- Turns one axis of a water cannon, driven by a hardened, polished worm, and holds the aim when the motor is off.
- Datum: wheel axis and the plane of the worm's axis, z = 0.
- Worm: right-hand, single start, module 1.5, pressure angle 14.5°, pitch diameter 18 mm, axis 45 mm away. The space between its threads is 2.76 mm at the pitch line.
- Shaft: 60 mm across, with four equally spaced grooves 6 mm wide. Their floors lie 28.1 mm from the axis; they have full width from z −9 upward and are open at the top.
- Bearing inner rings clamp the wheel at z −14 and z +11.
- It enters through a 78 mm bore.
- Load 84 N·m, peak 125 N·m, at 10°/s, in grease.
- 2,000 a year.

The pitch diameter is 2 × 45 − 18 = 72 mm, so module 1.5 gives 48 teeth. At 84 N·m they carry 84 / 0.036 = 2.3 kN while sliding slowly, which suits aluminium bronze against a hardened worm.

The blank is turned from tube, the splines are broached and the teeth hobbed. Our hob feeds only along the axis, so the teeth are helical, not throated. New flanks touch on a spot and must be run in under load; their wear needs an endurance test. The wide thread space allows bronze teeth 2.62 mm thick at the pitch line with 0.14 mm backlash, against 2.22 mm for an even split.

The face is 18 mm wide, and a 66 mm hub fills the 25 mm between the bearing rings. Four splines stand inward, so the rim under the teeth stays whole. The lower end of the 60.08 mm bore is plain and centres the wheel before the splines enter. At 75 mm outside, it passes the 78 mm bore.

CAD program (CadQuery, mm):

```python
"""Worm wheel."""

import math
import cadquery as cq

BEARING_D = 60
BEARING_W = 10
BEARING_Z = (15, 50)
SHOULDER_D = 66
SPLINES = 4
SPLINE_W = 6
SPLINE_PLAY = 0.06
SPLINE_TOP = 28.3
SPLINE_Z = 30
MODULE, TEETH, PRESSURE_ANGLE, BACKLASH = 1.5, 48, 14.5, 0.14  # two or three teeth always carry
CENTRES, WORM_Z = 45, 39
WORM_LEAD = math.pi * MODULE
WORM_PITCH_D = 2 * CENTRES - MODULE * TEETH
HELIX = math.degrees(math.atan(MODULE / WORM_PITCH_D))  # 4.8 degrees: the worm locks itself above a friction of 0.08
TOOTH_GAIN = 0.4  # the bronze teeth are thickened at the cost of the hardened thread
WORM_GAP = WORM_LEAD / 2 + TOOTH_GAIN
WHEEL_OD, WHEEL_FACE, WHEEL_PLAY = MODULE * (TEETH + 2), 18, 0.08
WHEEL_FOOT = 0.25  # degrees that a flank spreads between the base circle and the root
WHEEL_Z0, WHEEL_Z1 = BEARING_Z[0] + BEARING_W, BEARING_Z[1]


def polar(radius, angle):
    return radius * math.cos(math.radians(angle)), radius * math.sin(math.radians(angle))


def wheel_section(z):
    """The involute teeth at height z from the middle of the face."""
    pitch = MODULE * TEETH / 2
    base, root, tip = pitch * math.cos(math.radians(PRESSURE_ANGLE)), pitch - 1.25 * MODULE, WHEEL_OD / 2
    involute = lambda r: math.tan(math.acos(base / r)) - math.acos(base / r)
    half = lambda r: math.degrees((WORM_GAP - BACKLASH) / (2 * pitch) + involute(pitch) - involute(r))
    twist = math.degrees(z * math.tan(math.radians(HELIX)) / pitch)
    edges = []
    for k in range(TEETH):
        at = lambda r, side: cq.Vector(*polar(r, twist + 360 * k / TEETH + side * half(r)), z)
        foot = lambda side, tooth=k: cq.Vector(*polar(root, twist + 360 * tooth / TEETH + side * (half(base) + WHEEL_FOOT)), z)
        edges += [
            cq.Edge.makeLine(foot(-1), at(base, -1)),
            cq.Edge.makeThreePointArc(at(base, -1), at(pitch, -1), at(tip, -1)),
            cq.Edge.makeLine(at(tip, -1), at(tip, 1)),
            cq.Edge.makeThreePointArc(at(tip, 1), at(pitch, 1), at(base, 1)),
            cq.Edge.makeLine(at(base, 1), foot(1)),
            cq.Edge.makeLine(foot(1), foot(-1, k + 1)),
        ]
    return cq.Wire.assembleEdges(edges)


WHEEL_HUB = (WHEEL_Z0 - WORM_Z, WHEEL_Z1 - WORM_Z)
WHEEL_R = (BEARING_D + WHEEL_PLAY) / 2  # the play comes off the bore, as the shaft is also the bearings' seat
WHEEL_BORE = [(WHEEL_R + 0.5, WHEEL_HUB[0]), (WHEEL_R, WHEEL_HUB[0] + 0.5), (WHEEL_R, SPLINE_Z - WORM_Z), (SPLINE_TOP, SPLINE_Z - WORM_Z + 1), (SPLINE_TOP, WHEEL_HUB[1])]


def spline_bore():
    """The splines stand inward, so the rim under the teeth is whole."""
    return (
        cq.Sketch()
        .circle(WHEEL_R)
        .parray(SPLINE_TOP + SPLINE_W / 2, 0, 360, SPLINES)
        .rect(SPLINE_W, SPLINE_W - SPLINE_PLAY, mode="s")
        .reset()
    )


# Aluminium bronze CuAl10Ni5Fe4, for a slow and heavily loaded mesh; it is run in under load against its hardened, polished worm.
# The hob feeds only along the axis, so the teeth are helical and not throated
teeth = cq.Solid.makeLoft([wheel_section(-WHEEL_FACE / 2), wheel_section(WHEEL_FACE / 2)], True)
hub = cq.Workplane("XY", origin=(0, 0, WHEEL_HUB[0])).circle(SHOULDER_D / 2).extrude(WHEEL_Z1 - WHEEL_Z0)
bore = (
    cq.Workplane("XZ")
    .polyline([(0, WHEEL_HUB[0]), *WHEEL_BORE, (0, WHEEL_HUB[1])])
    .close()
    .revolve(360, (0, 0, 0), (0, 1, 0))
)
splines = cq.Workplane("XY").placeSketch(spline_bore()).extrude(WHEEL_Z1, both=True)

result = cq.Workplane(obj=teeth).union(hub).cut(bore).cut(splines)
```
